This lower side wall keeps rain and knocks off a drone's two batteries, and carries no flight load; 200 a year.

x runs from the middle plane, y toward the tail, z up from the frame's underside. A lid, 166 wide with its tail at y 114 and 18 mm corner cuts, meets it at z 89. Ahead of y 44 a light band 5 high lies between; from y 32 it tapers to a point. Arms at the tail corners reach down to z 88.5, with foam seals round them that need a gap of 2. Between them a cooling-air duct 56.6 wide leaves over the tail, its underside at z 89.2. The wall slides from the tail over a frame 160.4 wide, up to a nose cover at y -95.

Threads wait on each side at y -89.5, z 9 and 27 (M2.5) and y 91.5, z 9.5 (M3), and in the tail at x ±20 and ±59.2, z 8 (M3). The batteries' heads span 163.2 in width, z 14.5 to 80.5, from y 93.5 rearward, and can go 2.5 further in. Latches 8 wide pass below them at x ±28.8, and dip to z 2.9 at the tail wall when pressed.

The wall sees weather and blows but little load, so it is a 2 mm moulding in ASA, which stands sunlight. It is open below, because the frame closes it, and open in front so that it slides on.

Half a degree of draft runs down from the top edge. At the bottom the inside is still 160.4 wide, just enough for the frame.

The battery opening is 67 high, 0.5 clear above and below. It starts at y 91, which leaves the 2.5 of overtravel, and wraps round both tail corners because the heads fill the full width. Two 9 mm notches let the latches through.

A rim 0.9 thick stands 2 mm up inside lid and light band, with gaps for the arms and the air duct, so rain runs off outside. The ten screw holes are drilled and the side grooves milled afterwards, which saves slides in the mould. The grooves are 0.7 deep and leave 1.3 of wall.

The part in build123d (millimetres):

```python
"""Hull. Here the frame's underside, the brief's z = 0, lies at z = 296; x and y are the brief's."""

from math import cos, radians, sin, sqrt, tan
from build123d import *

HALF_W, NOSE_Y, TAIL_Y, NOSE_CUT, TAIL_CUT = 83, -126, 114, 30, 18
BELLY_Z = 296
SEAM_Z = 385
WALL, WALL_FILLET = 2, 0.5
DRAFT = 0.5
BAND_H, BAND_END_Y, BAND_POINT = 5, 44, 12
LIP_H = 2
LIP_T = 0.9
GROOVES_Z, GROOVES_Y, GROOVE_W = (320, 368), (-21, 82), 1.5
GROOVE_DEPTH = 0.7
REAR_SCREW_Y = 83
SHELL_SCREW_DZ = 9
SIDE_SCREW_Y, SIDE_SCREW_Z = 91.5, 305.5  # low enough for its post to pass under the pack
NOSE_SEAM_Y = NOSE_Y + NOSE_CUT + 0.9  # the nose cover parts from the hull at the corner
DECK_T = 3
WEB_T = 6
FLOOR_Z = BELLY_Z + DECK_T
BULKHEAD_Y = -86.5
BULKHEAD_MID_Y = BULKHEAD_Y - WEB_T / 2
BULKHEAD_FACE_Y = BULKHEAD_Y - WEB_T
FRONT_INSET = 2.8
FRONT_ROOT = (74, -115.8, 314)
FRONT_SWEEP = -40
REAR_ROOT = (79.3, 109.6, 398)
REAR_SWEEP = 41.5
ARM_L = 299
BARREL_D = 27
SPLIT_X = 7.7
PIN_Y = 16
ROOT_H = 30
REAR_FACE_X = -15
NECK_Y = 16.2
ROOT_SEAL_GAP = 2
SEAT_Z = 3
MOTOR_H = 30
BOSS_H = 4
HUB_H = 10
PIVOT_X = 15
PACK_Z = 343.5
PACK_H = 66
PACK_HEAD_Y = 93.5
PACK_OVERTRAVEL = 2.5
RAIL_T = 6
TAIL_SCREW_Z = 304
SIDE_POST = 18
OUTER_RAIL_X = HALF_W - FRONT_INSET - SIDE_POST - RAIL_T / 2
RAILS_X = (-OUTER_RAIL_X, -20, 20, OUTER_RAIL_X)
LATCH_T = 8
BUSH_L = 1.8
LATCH_X = RAILS_X[2] + RAIL_T / 2 + BUSH_L + LATCH_T / 2
SINK_Z = 394
SINK_H = 12
SINK_FINS = 17
SINK_PITCH = 3.3
FIN_WALL = 1
DUCT_WALL = 1.2
CLEAR = {2: 2.4, 2.5: 2.9, 3: 3.4, 4: 4.5}
CUT = Mode.SUBTRACT
X, Y, Z = Vector(1, 0, 0), Vector(0, 1, 0), Vector(0, 0, 1)


def outline(*corners):
    """A closed outline through the corners; a third number rounds that corner."""
    flat = [tuple(c[:2]) for c in corners]
    turn = sum(a[0] * b[1] - a[1] * b[0] for a, b in zip(flat, flat[1:] + flat[:1]))
    with BuildSketch(mode=Mode.PRIVATE) as sketch:
        Polygon(*(flat if turn > 0 else flat[::-1]), align=None)
        for x, y, *radius in corners:
            if radius and radius[0]:
                fillet(sketch.vertices().sort_by_distance((x, y, 0))[0], radius[0])
    return sketch.sketch


def both_sides(*corners):
    """The outline whose +x half has these corners."""
    return outline(*corners, *[(-c[0], *c[1:]) for c in reversed(corners)])


def panel(x0, x1, y0, y1, radius=0):
    return outline((x0, y0, radius), (x1, y0, radius), (x1, y1, radius), (x0, y1, radius))


def raised(sketch, low, high, mode=Mode.ADD, plane=Plane.XY):
    """Extrudes the sketch from low to high along the plane's normal."""
    extrude(plane.offset(low) * sketch, high - low, dir=plane.z_dir, mode=mode)


def block(x0, x1, y0, y1, z0, z1, mode=Mode.ADD):
    raised(panel(x0, x1, y0, y1), z0, z1, mode)


def facing(point, way):
    """The place of a screw whose head lies at the point and looks that way."""
    return Plane(Vector(point), z_dir=Vector(way)).location


SIDE = Plane.YZ  # sketch x is y, sketch y is z, the normal is +x
FRONT = Plane.XZ  # sketch x is x, sketch y is z, the normal is -y


class Arm:
    """Where one arm's hinge, pod and rotor lie. spin: 1 anticlockwise from above; blades: their bearing as parked."""

    def __init__(self, name, side, front, spin, blades):
        self.name, self.side, self.front, self.spin = name, side, front, spin
        (x, y, z), sweep = (FRONT_ROOT, FRONT_SWEEP) if front else (REAR_ROOT, REAR_SWEEP)
        self.origin, self.out = Vector(side * x, y, z), Vector(side * cos(radians(sweep)), sin(radians(sweep)), 0)
        self.fold_axis, self.motor_axis = Z * (side if front else -side), Z * (1 if front else -1)
        self.hinge = Plane(self.origin, self.out, self.fold_axis).location
        self.pin = (self.hinge * Pos(0, PIN_Y)).position
        self.pod = Plane(self.origin + self.out * ARM_L, self.out, self.motor_axis).location
        self.motor = self.pod * Pos(0, 0, SEAT_Z)
        span = Vector(cos(radians(blades)), sin(radians(blades)), 0)
        self.rotor = Plane(self.motor.position, span, self.motor_axis).location
        self.hub = self.rotor * Pos(0, 0, MOTOR_H + BOSS_H)
        middle = self.hub.position + self.motor_axis * HUB_H / 2
        self.blades = [Plane(middle + span * s * PIVOT_X, span * s, Z).location for s in (1, -1)]

    def local(self, x, y):
        """A point of the fuselage's +x side in the hinge's frame."""
        way = Vector(self.side * x, y, self.origin.Z) - self.origin
        return way.dot(self.out), way.dot(self.fold_axis.cross(self.out))

    def plan(self, x, y):
        """A point of the hinge's frame in the fuselage's plan."""
        point = (self.hinge * Pos(x, y)).position
        return point.X, point.Y


ARMS = [Arm("front left", 1, True, -1, 52), Arm("front right", -1, True, 1, -50), Arm("rear left", 1, False, 1, -53), Arm("rear right", -1, False, -1, 53)]
REAR_ARMS = ARMS[2:]


def plan(inset):
    """The fuselage's outline, so far inside its widest."""
    w, nose, tail, less = HALF_W - inset, NOSE_Y + inset, TAIL_Y - inset, inset * (2 - sqrt(2))
    return both_sides((w - NOSE_CUT + less, nose), (w, nose + NOSE_CUT - less), (w, tail - TAIL_CUT + less), (w - TAIL_CUT + less, tail))


def lean(z):
    return abs(z - SEAM_Z) * tan(radians(DRAFT))


def skin(z, inset=0, mode=Mode.ADD):
    """The fuselage from the seam up or down to z, with its draft."""
    with BuildPart(mode=Mode.PRIVATE) as prism:
        raised(plan(inset), *sorted((SEAM_Z, z)))
        draft(prism.faces().filter_by(Axis.Z, reverse=True), Plane.XY.offset(SEAM_Z), DRAFT if z > SEAM_Z else -DRAFT)
        if inset:
            upright, ceiling = prism.edges().group_by(Axis.Z)[1], prism.edges().group_by(Axis.Z)[-1]
            fillet(upright + ceiling if z > SEAM_Z else upright, WALL_FILLET)
    add(prism.part, mode=mode)


def shell_screws(front):
    """The screws through the hull into the bulkhead's edges, or through the hood into the rear roots."""
    heights, y = (FRONT_SCREWS_Z, BULKHEAD_MID_Y) if front else (REAR_SCREWS_Z, REAR_SCREW_Y)
    return [facing((s * (HALF_W - lean(z)), y, z), X * s) for s in (1, -1) for z in heights]


FRONT_SCREWS_Z, REAR_SCREWS_Z = [(root[2] - SHELL_SCREW_DZ, root[2] + SHELL_SCREW_DZ) for root in (FRONT_ROOT, REAR_ROOT)]


def band_side():
    """The light band from the side: it ends in a point."""
    return outline((NOSE_Y - 1, SEAM_Z - BAND_H), (BAND_END_Y - BAND_POINT, SEAM_Z - BAND_H), (BAND_END_Y, SEAM_Z), (NOSE_Y - 1, SEAM_Z))


def root_notches(upper, mode=CUT, reach=SPLIT_X):
    """Notches in the hood or the hull for the rear roots' seals, open toward the seam."""
    r, y = BARREL_D / 2 + ROOT_SEAL_GAP, NECK_Y + ROOT_SEAL_GAP
    for arm in REAR_ARMS:
        end = r * arm.fold_axis.Z * (1 if upper else -1)
        notch = outline((-r - 0.3, -end), (y + 0.3, -end), (y, end, 2), (-r, end, 2))
        raised(notch, REAR_FACE_X - 1, reach, mode, Plane(arm.hinge * SIDE.location))


def rim_lip(play=0, mode=Mode.ADD):
    """The lip on the lower wall's rim; with play, the rebate that takes it."""
    foot, low, high = SEAM_Z - BAND_H - 0.5, SEAM_Z - BAND_H + LIP_H + play, SEAM_Z + LIP_H + play
    with BuildPart(mode=Mode.PRIVATE) as lip:
        extrude(Plane.XY.offset(foot) * plan(WALL - LIP_T - play), high - foot, dir=Z, taper=DRAFT + 0.1)
        raised(outline((NOSE_Y, foot), (TAIL_Y, foot), (TAIL_Y, high), (BAND_END_Y, high), (BAND_END_Y - BAND_POINT, low), (NOSE_Y, low)), -HALF_W, HALF_W, Mode.INTERSECT, SIDE)
        block(-HALF_W, HALF_W, REAR_SCREW_Y - 4 + play, PACK_HEAD_Y, foot, high, CUT)  # it ends short of the hood's screws, where the root backs the seam
        if play:
            raised(plan(WALL + play), foot, high, CUT)
    add(lip.part, mode=mode)


BAY_WINDOW = (PACK_HEAD_Y - PACK_OVERTRAVEL, TAIL_Y + 1, PACK_Z - PACK_H / 2 - 0.5, PACK_Z + PACK_H / 2 + 0.5)
TAIL_SCREWS = [facing((x, TAIL_Y - lean(TAIL_SCREW_Z), TAIL_SCREW_Z), Y) for x in RAILS_X]
SIDE_SCREWS = [facing((s * (HALF_W - lean(SIDE_SCREW_Z)), SIDE_SCREW_Y, SIDE_SCREW_Z), X * s) for s in (1, -1)]
TUNNEL_X, TUNNEL_Z = (SINK_FINS - 1) * SINK_PITCH / 2 + FIN_WALL / 2 + 0.2, SINK_H + 0.2  # inside of the duct over the fins


def bay_window(mode=CUT, reach=TAIL_Y + 1):
    """The batteries' opening in the tail, with a notch for each latch."""
    block(-HALF_W - 6, HALF_W + 6, BAY_WINDOW[0], reach, *BAY_WINDOW[2:], mode)
    for s in (1, -1):
        block(s * (LATCH_X - LATCH_T / 2 - 0.5), s * (LATCH_X + LATCH_T / 2 + 0.5), TAIL_Y - 5, reach, FLOOR_Z - 0.5, BAY_WINDOW[2], mode)


def nozzle_notch(upper, mode=CUT):
    """For the cooling air's outlet, in the hood's tail or the hull's lip."""
    half = TUNNEL_X + DUCT_WALL + 0.3
    top = (half, SINK_Z + TUNNEL_Z + DUCT_WALL + 0.3, 0.5) if upper else (half + 0.5, SEAM_Z + LIP_H + 1)
    raised(both_sides((half + 0.4, SEAM_Z), top), -TAIL_Y - 1, -TAIL_Y + 2 * WALL, mode, FRONT)


CORNER_Y, CORNER_Z = BULKHEAD_FACE_Y - 2, FRONT_ROOT[2] + ROOT_H / 2 + 0.3  # the front roots fill the nose's corners up to here


def lower_wall(y0, y1):
    """The fuselage's wall below the seam, between two stations."""
    with BuildPart(mode=Mode.PRIVATE) as wall:
        skin(BELLY_Z)
        raised(band_side(), -HALF_W - 1, HALF_W + 1, CUT, SIDE)
        rim_lip()
        skin(BELLY_Z - 1, WALL, CUT)
        extrude(Plane.XY.offset(SEAM_Z) * plan(WALL), LIP_H, dir=Z, taper=-DRAFT - 0.1, mode=CUT)
        for s in (1, -1):
            block(s * (HALF_W - NOSE_CUT - 1.2), s * (HALF_W + 1), NOSE_Y - 1, CORNER_Y, BELLY_Z - 1, CORNER_Z, CUT)
        block(-HALF_W - 1, HALF_W + 1, y0, y1, BELLY_Z - 1, SEAM_Z + LIP_H + 1, Mode.INTERSECT)
    return wall.part


def hull_moulding():
    with BuildPart() as hull:
        add(lower_wall(NOSE_SEAM_Y, TAIL_Y + 1))
        root_notches(upper=False)
        nozzle_notch(upper=False)
        bay_window()
    return hull.part


with BuildPart() as hull:
    add(hull_moulding())
    for s in (1, -1):
        for z in GROOVES_Z:
            with BuildSketch(SIDE.offset(s * (HALF_W - lean(z) - GROOVE_DEPTH))):
                with Locations((sum(GROOVES_Y) / 2, z)):
                    SlotOverall(GROOVES_Y[1] - GROOVES_Y[0], GROOVE_W)
            extrude(amount=s * WALL, mode=CUT)
    with Locations(*shell_screws(True)):
        Cylinder(CLEAR[2.5] / 2, 4 * WALL, mode=CUT)
    with Locations(*SIDE_SCREWS, *TAIL_SCREWS):
        Cylinder(CLEAR[3] / 2, 4 * WALL, mode=CUT)

result = hull.part
```
